Until the first flight, and between flights, this cap keeps scratches and dust off the lens of a small camera; the pilot pulls it off by hand and presses it on again many times. It fits a round lens head 11.8 mm in diameter and 3.9 mm long, with a 0.35 mm bevel on its front edge and a 0.8 mm bevel on its rear edge, and behind the head there is 1.6 mm of free space before a 10 mm ring. Upright plates stand 7.0 mm either side of the lens's axis, and 20,000 caps are needed a year.

It has to hold by itself and still let go by hand, so I want a soft plastic that stretches: LDPE, injection moulded. A ring inside the mouth springs behind the lens head. Its crest is 11.6 mm across, so it stretches by under 2 percent to pass the 11.8 mm head. The flank that bears on the bevel slopes at only 15 degrees to the axis, so a straight pull rides it off. I estimate 15 to 19 N, to be tested, since a ring that overlaps the head by only 0.1 mm a side is sensitive to the mould's tolerance.

The outside is 13.5 mm, which clears the plates by 0.25 mm a side. The cap is 5.2 mm long with a 0.9 mm floor and walls of about 0.7 mm. One degree of draft inside and out frees it from a two-plate mould, and the ring strips off the core.

The model, in FreeCAD:

```python
"""Lens cap. Its mouth is at z = 0."""

from math import acos, radians, sin, tan
import FreeCAD as App
import Part
from FreeCAD import Vector

LENS_HEAD = (6.0, 9.9)
LENS_D = 11.8
CAP_D, CAP_L, CAP_FLOOR, CAP_DRAFT, CAP_FILLET = 13.5, 5.2, 0.9, 1, 0.3
CAP_BEAD, CAP_FLANK, CAP_PLAY, LENS_BEVEL = 0.1, 15, 0.03, 0.8  # a ring in the cap's mouth springs behind the lens head; its shallow flank lets go by hand


def rounded_line(corners):
    """Straights and arcs round corners (x, z, radius)."""
    points, ends, path = [Vector(c[0], 0, c[1]) for c in corners], [], []
    for k, (p, corner) in enumerate(zip(points, corners)):
        if len(corner) < 3 or not corner[2]:
            ends.append((p, None, p))
            continue
        u, v = (points[k - 1] - p).normalize(), (points[(k + 1) % len(points)] - p).normalize()
        half = acos(u.dot(v)) / 2
        reach = corner[2] / tan(half)
        middle = p + (u + v).normalize() * (corner[2] * (1 / sin(half) - 1))
        ends.append((p + u * reach, middle, p + v * reach))
    for (a, middle, b), following in zip(ends, ends[1:] + ends[:1]):
        if middle is not None:
            path.append(Part.Arc(a, middle, b).toShape())
        path.append(Part.LineSegment(b, following[0]).toShape())
    return Part.Wire(path)


def rounded_face(corners):
    return Part.Face(rounded_line(corners))


lean = tan(radians(CAP_DRAFT))
bore, crest, deep = LENS_D / 2 + CAP_PLAY, LENS_D / 2 - CAP_BEAD, CAP_L - CAP_FLOOR
bevel = deep - (LENS_HEAD[1] - LENS_HEAD[0] - LENS_BEVEL)
widest = bore + lean * (deep - bevel)
flank = [(r, bevel + (r - LENS_D / 2) / tan(radians(CAP_FLANK))) for r in (widest, crest)]
profile = rounded_face([(0, deep), (bore, deep, CAP_FILLET), *flank, (crest, 0.6), (bore + 0.1, 0),
                        (CAP_D / 2, 0), (CAP_D / 2 - lean * CAP_L, CAP_L, 0.4), (0, CAP_L)])
cap = profile.revolve(Vector(0, 0, 0), Vector(0, 0, 1), 360)

result = cap
Part.show(result)
```
